Someone standing at a mains-powered bench instrument reads and taps a touch screen, which this cover must hold at 13° and seal against splashes and ethanol wipes. From the bench below the instrument's middle (x across, y rearward, z up), the shell's 3 mm wall ends in a rim 238 mm wide from y -150 to 153.5, its front edge bowed outward at R1100, corners R43, rising rearward at 7° through z 172 at y 0; its rear wall leans out by 3.8° toward the top and has 3.8 mm holes at x ±67, z 183, and a steel deck with its top at z 144 has 4 mm holes at (±56, -102). The screen, 166 x 101 x 9 mm and 210 g with an active area of 154.2 x 85.9 mm, has the middle of its face at y 1, z 204.1 behind foam squeezed to 1.35 mm, and its bracket has level flanges with M3 holes at x ±60, y -58.5, z 183.6 and y 64.8, z 207; make 1,500 a year.

A sloping screen, a sloping rim and level fixings have to come together in one lid. Injection moulding does this at 1,500 a year, and PC-ABS V0 suits a housing over mains parts.

The top is 3 mm thick and slopes at 13° like the screen, so the foam is squeezed evenly. Its window is bevelled from 159 x 91 to 156 x 88 mm and clears the active area by at least 0.7 mm a side. Below the bevel the edge tapers by 15°. With the top tilted 13° from the mould's pull, that still leaves 2° of draft.

Ribs locate the screen with about 0.4 mm of room a side. Four upright bosses with level tips take inserts for the bracket, so they draw straight from the mould.

A lip reaches 5 mm down inside the shell, 0.25 mm clear at the seam. A groove 0.5 mm high round the seam hides small mismatches. Two bosses stand on the deck and two lugs lie against the rear wall, so no screw shows from the front. The flanks are hollow curves.

The model, in build123d:

```python
"""Cover."""

from functools import cache
from math import atan, degrees, hypot, radians, tan
from build123d import *

WALL, DRAFT, LEAST_DRAFT, STEEL = 3, 1, 0.6, 1
BASE_Z, BOW, SLOPE = 31, 1100, 13
FOOT = (BASE_Z, 0, 110, -142, 143, 35)
SEAM = (172, tan(radians(7)), 119, -150, 153.5, 43)
TOP = (208.3, tan(radians(SLOPE)), 98, -80, 99, 20)
FLANK = [(0, 0), (0.25, 0.4), (0.5, 0.67), (0.75, 0.86), (1, 1)]  # shares of the cover's rise and run
BAND, SEAM_GAP = 3, 0.5
FACE = Plane((0, 0, TOP[0]), x_dir=(1, 0, 0), z_dir=(0, -TOP[1], 1))
WINDOW_W, WINDOW_L, BEVEL, BEVEL_H = 159, 91, 1.5, 2.5  # it clears the 154.2 x 85.9 active area
SCREEN_W = 166
SCREEN_L = 101
SCREEN_T = 9
FOAM_FITTED = 1.35
SCREEN = FACE.offset(-WALL - FOAM_FITTED)
BRACKET_BEND = 52
BRACKET_HOLES = (60, 11)
BRACKET = SCREEN.offset(-SCREEN_T - STEEL / 2)
BRACKET_KNEES = [BRACKET.from_local_coords((0, s * BRACKET_BEND)) for s in (-1, 1)]
BRACKET_SCREWS = [k + (i * BRACKET_HOLES[0], j * BRACKET_HOLES[1], STEEL / 2) for j, k in zip((-1, 1), BRACKET_KNEES) for i in (-1, 1)]
REAR_Z, LEAN = 156, (SEAM[4] - FOOT[4]) / (SEAM[0] + SEAM[1] * SEAM[4] - BASE_Z)
REAR = Plane((0, FOOT[4] + (REAR_Z - BASE_Z) * LEAN, REAR_Z), x_dir=(-1, 0, 0), z_dir=(0, 1, -LEAN))
COVER_BOSSES = [(-56, -102), (56, -102)]  # the cover is screwed to the deck from below, and through the rear wall
COVER_LUGS, LUG_GRIP = [Pos(REAR.from_local_coords((x, 27, -0.3))) * Rot(-90, 0, 0) for x in (-67, 67)], 2.85
DECK_Z = 143
DECK_TOP = DECK_Z + STEEL


def prism(width, length, z0, z1, radius=0, draft=DRAFT):
    """A drafted block, width x length at z0, that narrows toward z1."""
    with BuildPart() as p:
        with BuildSketch(Plane((0, 0, z0), x_dir=(1, 0, 0), z_dir=(0, 0, z1 - z0))):
            RectangleRounded(width, length, radius) if radius else Rectangle(width, length)
        extrude(amount=abs(z1 - z0), taper=draft)
    return p.part


def peg(d, z0, z1, draft=DRAFT):
    """A drafted boss or core pin that stands on z0 and is d across at its tip, z1."""
    plane, h = Plane((0, 0, z0), x_dir=(1, 0, 0), z_dir=(0, 0, z1 - z0)), abs(z1 - z0)
    return Solid.make_cone(d / 2 + h * tan(radians(draft)), d / 2, h, plane) if draft else Solid.make_cylinder(d / 2, h, plane)


def bore(d, mouth, end):
    """A cored hole that narrows from its mouth, d across at half its depth."""
    return peg(d - abs(end - mouth) * tan(radians(LEAST_DRAFT)), mouth, end, LEAST_DRAFT)


def insert_boss(d, seat, depth, length):
    """A boss with its tip on z = 0, cored for a heat-set insert and on to the wall that it stands on."""
    return peg(d, length, 0) - peg(seat, 0, depth, 0) - bore(seat - 0.8, depth, length)


def section(row, inset=0, lift=0):
    """A housing outline: bowed front, straight sides and rear, round corners."""
    z, slope, half, front, rear, corner = row
    half, front, rear, k = half - inset, front + inset, rear - inset, hypot(1, slope)
    ends = front + half**2 / (2 * BOW)
    with BuildSketch(Plane((0, 0, z + lift), x_dir=(1, 0, 0), z_dir=(0, -slope, 1))) as s:
        with BuildLine():
            ThreePointArc((-half, ends * k), (0, front * k), (half, ends * k))
            Polyline((half, ends * k), (half, rear * k), (-half, rear * k), (-half, ends * k))
        make_face()
        fillet(s.vertices(), corner - inset)
    return s.sketch.face().outer_wire()


def layer(row, *levels):
    """A solid through outlines of one row at several (inset, lift)."""
    return Solid.make_loft([section(row, *level) for level in levels], ruled=True)


@cache
def hull(inset=0):
    return Solid.make_loft([section(FOOT, inset), section(SEAM, inset)], ruled=True)


def flank(rise, run):
    """The cover's outline part of the way from its rim to its top."""
    rim = (SEAM[0] + BAND, *SEAM[1:])
    return [a + (b - a) * (rise if k < 2 else run) for k, (a, b) in enumerate(zip(rim, TOP))]


def window(depth=WALL):
    """The bevelled screen window."""
    bevel = prism(WINDOW_W, WINDOW_L, 0, -BEVEL_H, draft=degrees(atan(BEVEL / BEVEL_H)))
    return FACE * (bevel + prism(WINDOW_W - 2 * BEVEL, WINDOW_L - 2 * BEVEL, -BEVEL_H, -depth, draft=15))


def cover_feet():
    """Two bosses that stand on the deck and two lugs that lie against the rear wall."""
    with BuildPart() as p:
        with Locations(*[lug.position - (0, LUG_GRIP, 0) for lug in COVER_LUGS]):
            add(prism(11, 9, 16, -5, draft=LEAST_DRAFT))
        split(bisect_by=REAR.offset(-WALL), keep=Keep.BOTTOM)
        with Locations(*COVER_LUGS):
            add(peg(4, 0, -10, 0), mode=Mode.SUBTRACT)
        with Locations(*[(*at, DECK_TOP) for at in COVER_BOSSES]):
            add(insert_boss(8, 4, 4, 35))
    return p.part


eaves = section(flank(0.08, 0), 5.2, -2.6)
with BuildPart() as room:
    add(Solid.make_loft([eaves, *(section(flank(*f), 2.2, -2.2) for f in FLANK[1:])]))
    split(bisect_by=FACE.offset(-WALL), keep=Keep.BOTTOM)
    add(Solid.make_loft([section(SEAM, 5, -5), eaves], ruled=True))
    with Locations(*BRACKET_SCREWS):  # insert bosses
        add(insert_boss(8, 4, 6, 40), mode=Mode.SUBTRACT)
    add(cover_feet(), mode=Mode.SUBTRACT)
    for x, y, turn in [(s * (SCREEN_W / 2 + 1.3), 0, 90) for s in (-1, 1)] + [(0, -SCREEN_L / 2 - 1.4, 0), (0, SCREEN_L / 2 + 2.4, 0)]:
        with Locations(Pos(SCREEN.from_local_coords((x, y))) * Rot(0, 0, turn)):  # ribs that locate the screen
            add(prism(24, 2, 6, -5, draft=LEAST_DRAFT), mode=Mode.SUBTRACT)
with BuildPart() as p:
    add(Solid.make_loft([section(flank(*f)) for f in FLANK]))
    add(layer(SEAM, (0, SEAM_GAP), (0, BAND)))
    fillet(p.faces().sort_by(Axis.Z)[-1].edges(), 1.2)
    add(layer(SEAM, (1.2, 0), (1.2, SEAM_GAP)))
    add(layer(SEAM, (WALL + 0.6, -5), (WALL + 0.25, 0)))  # lip
    add(cover_feet() & hull())
    add(room.part, mode=Mode.SUBTRACT)
    add(window(WALL + 0.5), mode=Mode.SUBTRACT)

result = p.part
```
